This part holds a small gearmotor down on the flat deck of a classroom robot. Datum: the deck surface midway between two M3 screws 26.5 mm apart; y runs outward to the wheel, square to the line of screws.
- Motor can: 12 mm round with flats 10 mm apart, lying on a flat, from y = -9.5 to 4.5.
- Gearbox: 12 x 10 mm, from y = 4.5 to 13.5. Between two of its plates, y = 8.4 to 12.7, the top 1.4 mm is free over the middle 6.8 mm.
- The wheel turns about the shaft, 5 mm above the deck. Beyond y = 8.6, stay within 10.8 mm of that axis and short of y = 14.5.
- The wheel pushes up with 1 N at y = 17.1; stall torque is 0.037 N m.
- The motor must not slide out, and must allow squaring by 1.5 degrees before tightening.
- 4,000 a year, for indoor use.

The wheel lifts the motor, so the clamp must press it down, not just surround it. I mould a channel in ABS, open at the feet so that the core draws straight out, with 1.3 mm walls and a 1.1 mm roof.

A V-shaped rib under the roof stands 0.1 mm into the can. The roof bows and presses with an estimated 11 N. About the can's rear edge that holds 11 x 4.5 = 50 N mm, against 1 x 26.6 = 27 N mm from the wheel. The grip depends on the roof's height, so I hold that to ±0.07 mm; at the loose end the motor tilts by about 0.3 degrees before the rib takes the load.

Four tapered ribs centre the can. A cored block, 3.9 mm long, drops 1.2 mm into the 4.3 mm gap between the gearbox plates and stops the motor endwise. The ears are 2 mm thick, and their 3.8 mm holes let the clamp turn about 1.7 degrees for squaring.

The part in CadQuery (millimetres):

```python
"""Motor clamp."""

from math import radians, tan
import cadquery as cq

DRAFT = 1  # degrees, on moulded walls
CLAMP_PITCH = 26.5
MOTOR_W, MOTOR_H = 12, 10
GEARBOX_L = 9
GEAR_PLATE_T = 0.8
MIDDLE_Z = 3.1
CLAMP_L, CLAMP_W, CLAMP_H, CLAMP_NOSE, CLAMP_R, BLEND_R = 24.5, 15.2, 11.4, 13.5, 1, 0.4
END_DRAFT = 3  # the mould's halves shut on each other at the open ends
CHANNEL_W, CHANNEL_R = 12.6, 0.6
CHANNEL_LEAD, ROOF_GAP = 0.4, 0.3  # lead-in at the feet, and the roof's clearance over the motor and its gears
GRIP_W, GRIP_L, GRIP_Y = 0.8, 4, -5  # a short V-shaped crush rib under the middle of the roof bears on the can
GRIP = 0.1  # the ribs are this tight on the can, both ways: the feet seat on the plate, and the roof bows and presses with 11 N
GUIDE_Y, GUIDE_TIP_R, GUIDE_FOOT, GUIDE_DRAFT = (-7.5, 1.5), 0.15, 1, 4  # two tapered ribs in each wall centre the can
EAR_W, EAR_T, EAR_HOLE_D, EAR_FILLET = 8, 2, 3.8, 1
CATCH_W, CATCH_T, CATCH_H, CATCH_R, CATCH_LEAD = 6, 0.9, 1.5, 0.2, 0.3  # a ribbed block between the gearbox plates
ROOF_Z, GEARBOX_Y = MOTOR_H + ROOF_GAP, CLAMP_NOSE - GEARBOX_L
FRONT_Z = GEARBOX_L - GEAR_PLATE_T
SLOPE = tan(radians(DRAFT))


def trapezoid(plane, width, height, angle):
    """A trapezoid that stands on the plane's x axis, with this angle at its feet."""
    foot = width / 2
    top = foot - height / tan(radians(angle))
    return cq.Workplane(plane).polyline([(-foot, 0), (foot, 0), (top, height), (-top, height)]).close()


def channel():
    """The room in the clamp for the N20 section, 12 x 10."""
    lead = trapezoid("XZ", CHANNEL_W + 2 * CHANNEL_LEAD, 3 * CHANNEL_LEAD, 60).extrude(CLAMP_L, both=True)
    return (
        trapezoid("XZ", CHANNEL_W, ROOF_Z, 90 - DRAFT)
        .extrude(CLAMP_L, both=True)
        .edges(">Z and |Y")
        .fillet(CHANNEL_R)
        .union(lead)
    )


def clamp_side_view():
    return (
        trapezoid("YZ", CLAMP_L, CLAMP_H, 90 - END_DRAFT)
        .extrude(CLAMP_W, both=True)
        .translate((0, CLAMP_NOSE - CLAMP_L / 2, 0))
    )


catch_y, catch_l = GEARBOX_Y + (MIDDLE_Z + GEAR_PLATE_T + FRONT_Z) / 2, FRONT_Z - MIDDLE_Z - GEAR_PLATE_T - 2 * CATCH_R
taper = tan(radians(GUIDE_DRAFT))
guide_x = (MOTOR_W - GRIP) / 2 + GUIDE_TIP_R + (MOTOR_H / 2 - GUIDE_FOOT) * taper

clamp = (
    clamp_side_view()
    .intersect(trapezoid("XZ", CLAMP_W, CLAMP_H, 90 - DRAFT).extrude(CLAMP_L, both=True))
    .edges(">Z and |Y")
    .fillet(CLAMP_R)
    .faces("<Y or >Y")
    .edges("not <Z")
    .fillet(BLEND_R)
)

# Ears with rounded edges, blended into the walls
ears = (
    cq.Workplane("XY")
    .slot2D(CLAMP_PITCH + EAR_W, EAR_W)
    .extrude(EAR_T, taper=DRAFT)
    .faces(">Z")
    .edges()
    .fillet(BLEND_R)
)
ear_holes = (
    cq.Workplane("XY")
    .pushPoints([(-CLAMP_PITCH / 2, 0), (CLAMP_PITCH / 2, 0)])
    .eachpoint(cq.Solid.makeCone(EAR_HOLE_D / 2, EAR_HOLE_D / 2 + EAR_T * SLOPE, EAR_T))
)
clamp = (
    clamp.union(ears)
    .edges("|Y")
    .filter(lambda edge: abs(edge.Center().z - EAR_T) < 0.01)
    .fillet(EAR_FILLET)
    .cut(ear_holes)
    .cut(channel())
)

# The catch holds the motor endwise, between its middle and front plates; two pockets core it out
catch_plane = cq.Workplane("XY", origin=(0, catch_y, ROOF_Z))
catch = (
    catch_plane.rect(CATCH_W, catch_l)
    .extrude(-CATCH_H, taper=DRAFT)
    .faces("<Z")
    .edges()
    .chamfer(CATCH_LEAD)
)
catch_root = cq.selectors.BoxSelector(
    (-CATCH_W / 2 - CATCH_R, catch_y - catch_l / 2 - CATCH_R, ROOF_Z - CATCH_R),
    (CATCH_W / 2 + CATCH_R, catch_y + catch_l / 2 + CATCH_R, ROOF_Z + CATCH_R),
)
pockets = (
    cq.Workplane("XY", origin=(0, catch_y, ROOF_Z))
    .rarray((CATCH_W - CATCH_T) / 2, 1, 2, 1)
    .rect((CATCH_W - 3 * CATCH_T) / 2 - 2 * CATCH_R, catch_l - 2 * CATCH_T - 2 * CATCH_R)
    .offset2D(CATCH_R)
    .extrude(-CATCH_H, taper=-DRAFT)
)
clamp = clamp.union(catch).edges(catch_root).fillet(CATCH_R).cut(pockets)

# One rib presses the motor on the plate, and four hold it square in the channel
grip = (
    cq.Workplane("XZ", origin=(0, GRIP_Y, 0))
    .polyline([(0, MOTOR_H - GRIP), (GRIP_W / 2, ROOF_Z), (-GRIP_W / 2, ROOF_Z)])
    .close()
    .extrude(GRIP_L / 2, both=True)
)
guide = cq.Solid.makeCone(
    GUIDE_TIP_R, GUIDE_TIP_R + (ROOF_Z - GUIDE_FOOT) * taper, ROOF_Z - GUIDE_FOOT, pnt=cq.Vector(0, 0, GUIDE_FOOT)
)
guides = cq.Workplane("XY").pushPoints([(way * guide_x, y) for way in (-1, 1) for y in GUIDE_Y]).eachpoint(guide)

result = clamp.union(grip).union(guides)
```
